Needle thread gets its tension by being pinched between two equal discs on a stud. I need the disc: 40,000 a year, two to each machine. Datum is the stud's axis. The stud is 5 mm in diameter where the discs sit, and they must slide on it freely. Behind the pair is a shoulder 12 mm in diameter; in front, a washer 10 mm in diameter presses with up to 14 N from a spring. The same disc is used both ways round, face to face. The sewer lays the thread in from the edge with one hand, without looking, so it has to find its own way between the discs. Thread then runs through at every stitch for years. It must not cut a track, snag or pick up rust. Indoor air, sometimes damp.

Thread is abrasive, so wear decides the material. I stamp the disc from 0.8 mm DC01, which forms easily, then case harden it 0.1 mm deep to about 58 HRC. Nickel plating on top keeps rust off the thread.

The middle is flat out to a radius of about 7 mm: that is the pinching face, and it covers both the shoulder behind and the washer in front. Beyond it the rim flares 0.75 mm away, out to 11 mm radius. Two discs face to face thus open a mouth 1.5 mm wide all round, and the thread slides in from any side. The change from flat to flare is rounded to 6 mm, so the thread bends over a curve where it enters and leaves.

The bore is 5.2 mm, 0.2 mm over the stud, for free sliding. Tumbling before plating removes burrs. One shape serves for both discs, so they cannot be mixed up.

The model, in OpenSCAD:

```openscad
// Tension disc.

$fn = 96;

DISC_T = 0.8;
DISC_BORE = 2.6;
DISC_FLAT = 8;
DISC_RIM = 11;
BEND_R = 6;
BEND_STEPS = 12;

flare = (DISC_RIM - DISC_FLAT) / 4;
slope = atan2(flare, DISC_RIM - DISC_FLAT);

// Distance from each bend's corner to the ends of its arc
lower = BEND_R * tan(slope / 2);
upper = (BEND_R - DISC_T) * tan(slope / 2);

// Arc of radius r that starts level at [x, z], from angle a0 to a1
function bend(x, z, r, a0, a1) = [
    for (i = [0 : BEND_STEPS])
        let (a = a0 + (a1 - a0) * i / BEND_STEPS)
        [x + r * sin(a), z + r * (1 - cos(a))]
];

module profile() {
    polygon(concat(
        [[DISC_BORE, 0]],
        bend(DISC_FLAT - lower, 0, BEND_R, 0, slope),
        [[DISC_RIM, flare], [DISC_RIM, DISC_T + flare]],
        bend(DISC_FLAT - upper, DISC_T, BEND_R - DISC_T, slope, 0),
        [[DISC_BORE, DISC_T]]
    ));
}

rotate_extrude() profile();
```
